A double gear is wanted for the third step of a small wheel drive. It turns freely on a fixed 2 mm hardened pin, between two 4.6 mm bosses 13 mm apart. Distances below run from the front boss.

It is driven by a nylon pinion with 14 teeth, module 0.6 and shift +0.3, on a shaft 15.6 mm away; those teeth lie from 4.9 to 12.8 mm. It drives a nylon wheel with 36 teeth, module 0.7 and shift −0.3, 16.8 mm away, from 0.2 to 7.4 mm. All teeth are 20°.

Peak torque on this gear is about 0.25 N·m, at up to 453 rpm. Both mates swell in damp air, by up to 0.7%. The grease is applied once, for life. Plan for 200,000 a year.

The centre distances settle the teeth: 2 × 15.6 / 0.6 − 14 = 38 on the wheel and 2 × 16.8 / 0.7 − 36 = 12 on the pinion. Both mates are nylon, so this gear is acetal, which swells little and doesn't run like on like. Wheel and pinion come in one injection-moulded shot, so nothing can slip between them.

To leave the nylon room, every tooth is thinned by 0.1 module and the pinion's roots are 0.1 module deeper than usual.

The gear is 12.6 mm long, with 0.2 mm of play at each end, and its 2.08 mm bore runs on the pin. The wheel is 4.7 mm wide and stands at the rear, clear of the driven wheel by 0.7 mm. It is cored to a 1.8 mm web so that it doesn't sink or warp. Three gates on a 3.2 mm radius fill it evenly, and their scars lie outside the boss that it runs against.

The model, in CadQuery:

```python
"""Third gear. Its rear face, on the wheel, is z = 0 and lies 12.8 mm behind the front boss; z points to the front."""

import math
import cadquery as cq


def polar(radius, angle):
    return radius * math.cos(math.radians(angle)), radius * math.sin(math.radians(angle))


def slope(angle):
    return math.tan(math.radians(angle))


LEAD_IN = 0.3
GEARS_FROM, GEARS_TO, END_PLAY = -4, -17, 0.2  # front and rear pin boss, in the whole drive's frame: only the 13 mm between them counts here
ROOT_RELIEF = 0.1  # of the module: the pinions that drive nylon wheels have deeper roots, for the wheels' tips to swell into
WHEEL_3 = (0.6, 38, -0.3, 0)  # module, teeth, shift, relief
PINION_3 = (0.7, 12, 0.3, ROOT_RELIEF)
PRESSURE_ANGLE = 20
THINNING = 0.1  # of the module, off each tooth: leaves the nylon gears room to swell
WHEEL_W = 4.7
GEAR_L = GEARS_FROM - GEARS_TO - 2 * END_PLAY
GEAR_BORE, GEAR_HUB_D, GEAR_WEB, GEAR_RIM = 2.08, 5.4, 1.8, 1.5
GATES, GATE_RING, GATE_PAD_D = 3, 3.2, 1.8  # each gear fills evenly from a ring of gates, whose scars lie off its thrust face


def level(z):
    return cq.Workplane("XY", origin=(0, 0, z))


def gear_radii(gear):
    module, teeth, shift, relief = gear
    pitch = module * teeth / 2
    return pitch - module * (1.25 + relief - shift), pitch, pitch + module * (1 + shift)


def gear_outline(gear, z=0):
    """Involute teeth with round roots; the first tooth points along x."""
    module, count, shift, _ = gear
    root, pitch, tip = gear_radii(gear)
    pressure = math.radians(PRESSURE_ANGLE)
    base = pitch * math.cos(pressure)
    foot = max(base, root + 0.2 * module)
    involute = lambda angle: math.tan(angle) - angle
    at_pitch = (math.pi / 2 + 2 * shift * math.tan(pressure) - THINNING) / count
    flank = [(r, math.degrees(at_pitch + involute(pressure) - involute(math.acos(base / r)))) for r in (foot + (tip - foot) * f for f in (0, 0.2, 0.45, 0.72, 1))]
    step = 360 / count
    teeth = level(z)
    for middle in (k * step for k in range(count)):
        rising = [polar(r, middle - half) for r, half in flank]
        falling = [polar(r, middle + half) for r, half in reversed(flank)]
        teeth = (
            teeth.spline(rising)
            .threePointArc(polar(tip, middle), falling[0])
            .spline(falling)
            .threePointArc(polar(root, middle + step / 2), polar(foot, middle + step - flank[0][1]))
        )
    return teeth.close()


wheel = WHEEL_3
pinion = PINION_3
width = WHEEL_W
length = GEAR_L

gear = gear_outline(wheel).extrude(width)
gear = gear.union(gear_outline(pinion, width).extrude(length - width))

hub, rim, top = GEAR_HUB_D / 2, gear_radii(wheel)[0] - GEAR_RIM, width - GEAR_WEB
recess = (
    cq.Sketch()
    .polygon([(hub, 0), (rim, 0), (rim - top * slope(3), top), (hub + top * slope(3), top), (hub, 0)])
    .vertices(">Y")
    .fillet(0.5)
)
gear = gear.cut(cq.Workplane("XZ").placeSketch(recess).revolve(360, (0, 0, 0), (0, 1, 0)))

pad = cq.Solid.makeCone(GATE_PAD_D / 2, GATE_PAD_D / 2 + top * slope(3), top)
gear = gear.union(level(0).polarArray(GATE_RING, 0, 360, GATES).eachpoint(lambda place: pad.moved(place)))

r = GEAR_BORE / 2
bore = (
    cq.Workplane("XZ")
    .polyline([(0, 0), (r + LEAD_IN, 0), (r, LEAD_IN), (r, length - LEAD_IN), (r + LEAD_IN, length), (0, length)])
    .close()
    .revolve(360, (0, 0, 0), (0, 1, 0))
)
result = gear.cut(bore)
```
